Design the battery door of a toy remote, 150,000 a year, to the toy rules: it opens only with a tool, keeps its screw, and stays shut when the remote falls. It fills a recess 26.4 mm wide and 1.6 mm deep that runs from -35.8 to +31 mm along the remote from the middle of the cells; the remote's back is flat down to -32.5 mm, and below that it falls away by 1 mm in 7; at the upper end are two windows, each 5.4 mm wide and reaching on to 32.4 mm, 5.5 mm to either side and 1.15 to 3.4 mm below the outer face, and at -31.2 mm an M2.5 screw with a head 4.5 mm wide and 1.8 mm high, and a clip on its thinner neck, enters a brass insert in a seat 7.5 mm across and 3.6 mm deep, with a recess for the clip in its middle, 5.2 mm across and 0.9 mm deeper. Two AAA cells lie side by side 11 mm apart, with their axes 7.3 mm below the outer face, and must not rise out of their cradles at ±16 mm.

With windows at one end and a screw at the other, the door hooks in and swings shut. It is a flat ABS plate, 26 by 66.2 mm and 1.5 mm thick, moulded with a straight draw. Flat to the end, its lower edge would stand 0.44 mm proud, since the remote's back falls away under the last 3.1 mm. So the outer face slopes with the back from -32.5 mm, to 0.44 mm lower at the edge, where the plate is still 1.06 mm thick.

Two tabs, 4.8 mm wide and 1.2 mm thick, reach 1.4 mm past its upper edge into the windows. The gate is on the tip of one of them, where nobody sees it.

At the other end a round boss goes down 3.6 mm and lands on the insert's seat. The screw's head sinks 2 mm into it and ends just below the surface. The hole under the head is 2.7 mm wide, so the screw turns freely, while the clip under the boss keeps it in the door.

Two low ribs cross the inside at ±16 mm, over the cradles, and end about 0.1 mm above the cells. They do not stiffen the plate lengthwise, and alone it would be too weak for a fall in which the floor does not back it. At 100 g the two cells, 23 g together, press on the ribs with 23 N. With 26 × 1.5³ / 12 = 7.3 mm⁴ and 2300 MPa, the plate alone would then bow about 4.6 mm between tabs and screw, and draw the tabs back about 1 mm, which is all the grip they have. So a rib runs along its middle, 1 mm thick, 4 mm high and 48.6 mm long, and passes between the cells with 0.2 mm to spare on each side. Plate and rib together have about 38 mm⁴, which makes the door about five times as stiff: it bows about 1 mm, and draws the tabs back about 0.1 mm. A drop test must show that the tabs hold.

CAD program (CadQuery, mm):

```python
"""Remote door."""

import cadquery as cq

DRAFT = 0.7
CLEAR = 2.9
SMALL_HEAD_ROOM = 4.8
DOOR_T = 1.5
CELL_D = 10.3
CELL_PITCH = 11
CELL_DEPTH = 7.3
CRADLES = (-16, 16)
DOOR_RIB_T, DOOR_RIB_H, DOOR_RIB_L = 1, 4, 48.6  # the door's rib between the cells


def door_ribs(cells, middle):
    """Keep the cells down in their cradles."""
    return (
        cq.Workplane("XY", origin=(0, middle, -DOOR_T))
        .pushPoints([(0, y) for y in CRADLES])
        .rect(cells * CELL_PITCH - 3, 1.2)
        .extrude(CELL_D / 2 + 0.12 - CELL_DEPTH + DOOR_T)
    )


def door_tabs(top, tabs):
    return (
        cq.Workplane("XY", origin=(0, top - 0.2, 0.2 - DOOR_T))
        .pushPoints([(x, 0) for x in tabs])
        .rect(4.8, 3.2)
        .extrude(-1.2)
    )


REMOTE_DOOR = (13, -35.6, 30.6, -31.2)  # half width, both ends, and its screw, from the bay's middle
REMOTE_HEAD = 2  # how deep that screw's head lies
REMOTE_TABS = (-5.5, 5.5)
REMOTE_SLOPE = (-32.5, 7)  # where the remote's back begins to fall away, and the length in which it falls by 1

half, low, top, screw = REMOTE_DOOR
door = (
    cq.Workplane("XY", origin=(0, low, -DOOR_T))
    .box(2 * half, top - low, DOOR_T, centered=(True, False, False))
    .edges("|Z")
    .fillet(1.8)
)

start, run = REMOTE_SLOPE  # the outer face slopes with the remote's back
slope = (
    cq.Workplane("YZ")
    .polyline([(start + run, 1), (start - run, 1), (start - run, -1)])
    .close()
    .extrude(half + 1, both=True)
)
door = door.cut(slope)

post = (
    cq.Workplane("XY", origin=(0, screw, -DOOR_T))
    .circle(7.1 / 2)
    .extrude(-REMOTE_HEAD - 0.1, taper=4)
)
door = (
    door.union(post)
    .copyWorkplane(cq.Workplane("XY"))
    .pushPoints([(0, screw)])
    .cboreHole(CLEAR - 0.2, SMALL_HEAD_ROOM, REMOTE_HEAD, depth=4)
)

door = door.union(door_tabs(top, REMOTE_TABS)).union(door_ribs(2, 0))

# this keeps the door from bowing off its tabs under the cells
rib = (
    cq.Workplane("XY", origin=(0, 0, -DOOR_T))
    .rect(DOOR_RIB_T, DOOR_RIB_L)
    .extrude(-DOOR_RIB_H, taper=DRAFT)
)

result = door.union(rib)
```
